The rear half of a backpack that holds the electronics of a walking aid. Datum: the joint with the front half, at the pack's centre; x right, y up, z away from the wearer.
- The front half's rim is 290 x 296 mm with 80 mm corners. Its lip stands 4 mm high, 2.9 mm inside that outline.
- Six M3 screws come through the front half at (±132, 0) and (±82, ±128); their tips reach z = 5.
- Two switches with 18 mm heads sit at (±84, 97), z = 54, tilted 7° upward. Each stands on a plate behind the wall, held by M3 screws 13.5 mm above and below.
- A name plate, 130 x 64 mm with 10 mm corners, at (0, 32), lies at least 5 mm below the face.
- Two badges, 58 x 74 x 1 mm with 11 mm corners, at (±104, 35), are located.
- Depth at most 65 mm.
- Indoor use with knocks; 20 a year, no money for tooling.

Twenty a year without tooling means printing. PETG is tough enough for knocks, and paint covers the layers. The shell prints standing on its rim, so supports mark only the inside.

The wall is 2.4 mm, and 2.1 at the mouth. There it clears the front half's lip by 0.8 mm, and at the lip's tip by 0.3, so the halves start easily and then locate. The face is 57 mm from the joint. Its upper facet falls 9 mm over 72, which gives the switches their 7°. Holes of 18.8 mm let the switch heads through to their plates.

The name plate lies in a window 8 mm deep with sides sloping at 25°. The badges sit in pockets 0.6 mm deep. Two ribs behind the face, 68 mm apart, stiffen the wide flat band.

Six columns of 8.5 mm run from joint to face. Each has a 4 mm hole, 7 mm deep, for a heat-set insert, because a thread cut in the print would wear.

The part in CadQuery (millimetres):

```python
"""Outer shell. The silver half, with sloping sides and a faceted face.
Here z counts from the pack's face on the wearer's back: the joint with the front half (the inner shell) is at z = 57."""

import math
import cadquery as cq

CLEAR = {2: 2.4, 2.5: 2.9, 3: 3.4, 4: 4.5}
INSERT_L = 5
PACK_W, PACK_H, PACK_R, WALL = 290, 296, 80, 2.4
TUB_H = 57
FACE_Z, FACE_INSET = 114, 7
BAND_Y, TOP_FALL, BOTTOM_FALL = (-8, 76), 9, 24  # the upright band between the facets, and their fall
WINDOW, WINDOW_Y, WINDOW_DEPTH, WINDOW_DRAFT = (142, 76, 16), 32, 8, 25
BADGE, BADGE_AT = (58, 74, 11), (104, 35)
KEY_AT = (84, 97)
KEY_SCREW_PITCH = 27
COLUMNS = [(x * 132, 0) for x in (-1, 1)] + [(x * 82, y * 128) for x in (-1, 1) for y in (-1, 1)]
POST_D = 8.5
RIB_PITCH, RIB_H = 68, 12
TOP_SLOPE = math.degrees(math.atan(TOP_FALL / (PACK_H / 2 - BAND_Y[1])))
KEYS = [
    cq.Location(
        (x * KEY_AT[0], KEY_AT[1], FACE_Z - (KEY_AT[1] - BAND_Y[1]) * math.tan(math.radians(TOP_SLOPE))),
        (-TOP_SLOPE, 0, 0),
    )
    for x in (-1, 1)
]
KEY_HOLES = [(0, way * KEY_SCREW_PITCH / 2) for way in (-1, 1)]
BADGES = [(x * BADGE_AT[0], BADGE_AT[1]) for x in (-1, 1)]


def rounded_rect(w, h, r):
    return cq.Sketch().rect(w, h).vertices().fillet(r).reset()


def pack_outline(z, inset):
    outline = rounded_rect(PACK_W - 2 * inset, PACK_H - 2 * inset, PACK_R - inset)
    return outline.moved(cq.Location((0, 0, z)))


def discs(points, d, z):
    return cq.Workplane("XY", origin=(0, 0, z)).pushPoints(points).circle(d / 2)


def facets(wall):
    """The outer shell from its side: two facets fall away from an upright band."""
    top, end = FACE_Z - wall, PACK_H / 2
    return (
        cq.Workplane("YZ")
        .polyline([
            (-end - 1, 0), (-end - 1, top - BOTTOM_FALL), (BAND_Y[0], top),
            (BAND_Y[1], top), (end, top - TOP_FALL), (end + 1, 0),
        ])
        .close()
        .extrude(PACK_W, both=True)
    )


def window_outline(depth, wall):
    inset = depth * math.tan(math.radians(WINDOW_DRAFT)) - wall
    outline = rounded_rect(WINDOW[0] - 2 * inset, WINDOW[1] - 2 * inset, WINDOW[2] - inset)
    return outline.moved(cq.Location((0, WINDOW_Y, FACE_Z - depth)))


def loft(lower, upper):
    return cq.Workplane("XY").placeSketch(lower, upper).loft(ruled=True)


BADGE_SEAT = 0.6

shell = loft(pack_outline(TUB_H, 0), pack_outline(FACE_Z, FACE_INSET)).intersect(facets(0))
cavity = loft(pack_outline(TUB_H, WALL - 0.3), pack_outline(FACE_Z, FACE_INSET + WALL)).intersect(facets(WALL))
shell = shell.cut(cavity)

# columns for the screws from the inner shell, and ribs across the band
ribs = (
    cq.Workplane("XY", origin=(0, WINDOW_Y, FACE_Z - RIB_H))
    .pushPoints([(0, -RIB_PITCH / 2), (0, RIB_PITCH / 2)])
    .box(PACK_W - 2 * FACE_INSET - WALL / 2, WALL, RIB_H, centered=(True, True, False))
)
supports = discs(COLUMNS, POST_D, TUB_H).extrude(FACE_Z).union(ribs).intersect(facets(WALL / 2))
shell = shell.union(supports).cut(discs(COLUMNS, 4, TUB_H).extrude(INSERT_L + 2))

shell = shell.union(loft(window_outline(WINDOW_DEPTH + WALL, WALL), window_outline(1, WALL)))
shell = shell.cut(loft(window_outline(WINDOW_DEPTH, 0), window_outline(-1, 0)))

badge_seats = (
    cq.Workplane("XY", origin=(0, 0, FACE_Z))
    .pushPoints(BADGES)
    .placeSketch(rounded_rect(BADGE[0] + 0.6, BADGE[1] + 0.6, BADGE[2] + 0.3))
    .extrude(-BADGE_SEAT)
)
shell = shell.cut(badge_seats)

for key in KEYS:
    key_cut = (
        cq.Workplane(cq.Plane(key))
        .circle(9.4)
        .pushPoints(KEY_HOLES)
        .circle(CLEAR[3] / 2)
        .extrude(1.5 * WALL, both=True)
    )
    shell = shell.cut(key_cut)

result = shell
```
